- Seals the joint between the open end of an aluminium body and its plastic end cap, against rain and hose water (IP65).
- Datum: body centreline across, ground line for heights.
- Body end face: side walls 4 mm thick with outer faces at ±56; belly from 37 to 40; roof of the dry room up to 159.5. Hollow wings reach ±90.5 at the sides, with their undersides at 145.5. The deck's top is at 170, and from ±39 outward it curves down at a radius of 76.
- The cap's flange reaches ±57. Its wings stand 0.8 mm proud of the body's at top and tips, and their undersides rise from 141.5 at the flange to 143.9 at the tips.
- An open channel runs along the deck: ±47.5 wide from 159.5 to 166.5, and ±38 between the lips above. Its middle, ±38 wide above 159.5, must stay free to drain.
- Four M4 screws at ±50, heights 43 and 154. Each passes a 7 mm round stop on the cap that holds the faces 1.3 mm apart.
- Wires pass through the middle.
- 3,000 a year.

The stops fix the gap at 1.3 mm, so the thickness sets the squeeze. I take 2 mm closed-cell EPDM foam: 0.7 mm of squeeze is 35%, enough to follow a sawn and machined end without pushing the cap's flange out of shape. It is cut flat on a steel-rule die.

The ring runs from 50 to 57 mm off the centreline, so it covers the whole 4 mm wall with some to spare on both sides. The screw stops sit right in the corners of the window. With square corners their 7 mm holes would break into the dry room, so I cut the corners off by 11 mm, which leaves at least 3.5 mm of foam between hole and window. The same piece carries on over the wings and stops at ±38, in line with the lips of the drain channel. It covers the ends of the undercuts behind the lips, which drain through the free middle.

CAD program (build123d, mm):

```python
"""Cap gasket."""

from build123d import *

SIDES = LEFT, RIGHT = (-1, 1)
WALL_Y = 56
BELLY_Z = 37
DECK_Z = 170
CHANNEL_Z = 159.5
LIP_Y = 38
WING_Y = 90.5
WING_Z = 145.5
WING_R = 76
WING_CROWN_Y = 39
PORT_Y = 50
PORT_ZS = (43, 154)
CAP_PROUD = 0.8
FLANGE_Y = 57
WING_ROOT_Z = 141.5
GASKET_T = 2
GASKET_WEB = 5
CAP_STOP_D = 7


def wing_disc(grow=0):
    """The circle on which the deck's wing is curved."""
    with BuildSketch() as disc:
        with Locations((WING_CROWN_Y, DECK_Z - WING_R)):
            Circle(WING_R + grow)
    return disc.sketch


def span(x0, x1, y0, y1, radius=0):
    """A rectangle between its four edges."""
    with BuildSketch() as rectangle:
        with Locations(((x0 + x1) / 2, (y0 + y1) / 2)):
            RectangleRounded(x1 - x0, y1 - y0, radius) if radius else Rectangle(x1 - x0, y1 - y0)
    return rectangle.sketch


PORTS = [(side * PORT_Y, z) for z in PORT_ZS for side in SIDES]


def wing_outline(inset=0):
    """The top of the cap with both wings, moved in by inset."""
    tip, root, tip_z = WING_Y + CAP_PROUD - inset, WING_ROOT_Z + inset, WING_Z - 2 * CAP_PROUD + inset
    with BuildSketch() as wings:
        add(wing_disc(CAP_PROUD - inset))
        add(span(0, WING_CROWN_Y, root, DECK_Z + CAP_PROUD - inset))
        Polygon((0, root), (FLANGE_Y, root), (tip, tip_z), (tip, DECK_Z + 5), (0, DECK_Z + 5), align=None, mode=Mode.INTERSECT)
        mirror(about=Plane.YZ)
    return wings.sketch


def gasket_outline():
    with BuildSketch() as gasket:
        add(wing_outline(CAP_PROUD))
        add(span(-FLANGE_Y, FLANGE_Y, BELLY_Z - 0.6, WING_Z + 5, 5))
        add(span(-LIP_Y, LIP_Y, CHANNEL_Z, DECK_Z + 5), mode=Mode.SUBTRACT)
        with BuildSketch(mode=Mode.SUBTRACT) as window:
            add(span(GASKET_WEB - WALL_Y + 1, WALL_Y - GASKET_WEB - 1, BELLY_Z + GASKET_WEB, CHANNEL_Z - GASKET_WEB))
            chamfer(window.vertices(), 11)
        with Locations(PORTS):
            Circle(CAP_STOP_D / 2, mode=Mode.SUBTRACT)
    return gasket.sketch


outline = gasket_outline()
thickness = GASKET_T

with BuildPart() as flat:
    extrude(outline, thickness, dir=(0, 0, 1))

result = flat.part
```
